A thin panel stands upright on a lift's crossbeam and moves with it. Two equal brackets hold it, 80 a year.

Origin: the rear top edge of the beam's bar, y forward, z up, x = 0 at the bracket's middle. The bar has an M5 thread in its top at y = 15. The panel's front face lies in the plane y = 0, with an M5 nut fixed in it at z = 19; the panel must be removable from the front.

A sheet cover closes over the bar with its outer face at z = 3. Around the bracket it has an opening 23 mm wide that reaches from the rear edge to y = 26.

The panel weighs 0.16 kg. If a sleeve catches its top edge, at z = 178, the two brackets together see a forward pull of 20 N.

Two faces at right angles and one screw in each: an angle bent from a single strip is all this needs.

I make it 20 mm wide and 2 mm thick. The foot is 24 mm long, fits the cover's opening with 1.5 mm at each side, and stays below the cover's outer face. The upright stands in front of the panel and rises to z = 27, 8 mm above its screw. Both holes are 5.5 mm, which leaves some play to set the panel straight.

The pull decides the material. Each bracket takes 10 N, 177 mm above the foot, where 14.5 mm of width remain beside the hole: 1,770 / 9.7 = 183 MPa. Stainless steel 304 yields at about 205 MPa, so it springs back. It is laser cut with both holes and bent once.

The part in OpenSCAD (millimetres):

```openscad
// Hatch bracket. Its foot lies on z = 0; here y points to the rear, and the panel's front face lies in the plane y = -6.

$fn = 96;
eps = 0.01;

CLEARANCE = 5.5;  // M5

HATCH_SCREW_Z = 1166;
HATCH_FOOT_Y = -21;
HATCH_BRACKET_W = 20;
HATCH_BRACKET_T = 2;
BEAM_Z = 1050;
BEAM_REAR = -6;
BEAM_H = 100;
BEAM_COVER_T = 2;
BEAM_BAR_TOP = BEAM_H - BEAM_COVER_T - 1;

t = HATCH_BRACKET_T;
screw = HATCH_SCREW_Z - BEAM_Z - BEAM_BAR_TOP;

function arc(centre, r, from, to, steps = $fn / 4) =
    [for (i = [0:steps])
        let (a = from + (to - from) * i / steps)
        centre + r * [cos(a), sin(a)]];

// A hole from z = 0 up to depth, open at both ends.
module drilled(d, depth) {
    translate([0, 0, -eps])
        cylinder(d = d, h = depth + 2 * eps);
}

// The section of a sheet t thick, bent up at the rear to an inside radius of t.
module folded(front, rear, top, t) {
    bend = [rear - 2 * t, 2 * t];
    polygon(concat(
        [[front, 0]],
        arc(bend, 2 * t, -90, 0),
        [[rear, top], [rear - t, top]],
        arc(bend, t, 0, -90),
        [[front, t]]
    ));
}

module bracket() {
    difference() {
        rotate([90, 0, 90])
            linear_extrude(HATCH_BRACKET_W, center = true)
                folded(HATCH_FOOT_Y - 9, BEAM_REAR, screw + 8, t);

        translate([0, HATCH_FOOT_Y, 0])
            drilled(CLEARANCE, t);
        translate([0, BEAM_REAR, screw])
            rotate([90, 0, 0])
                drilled(CLEARANCE, t);
    }
}

bracket();
```
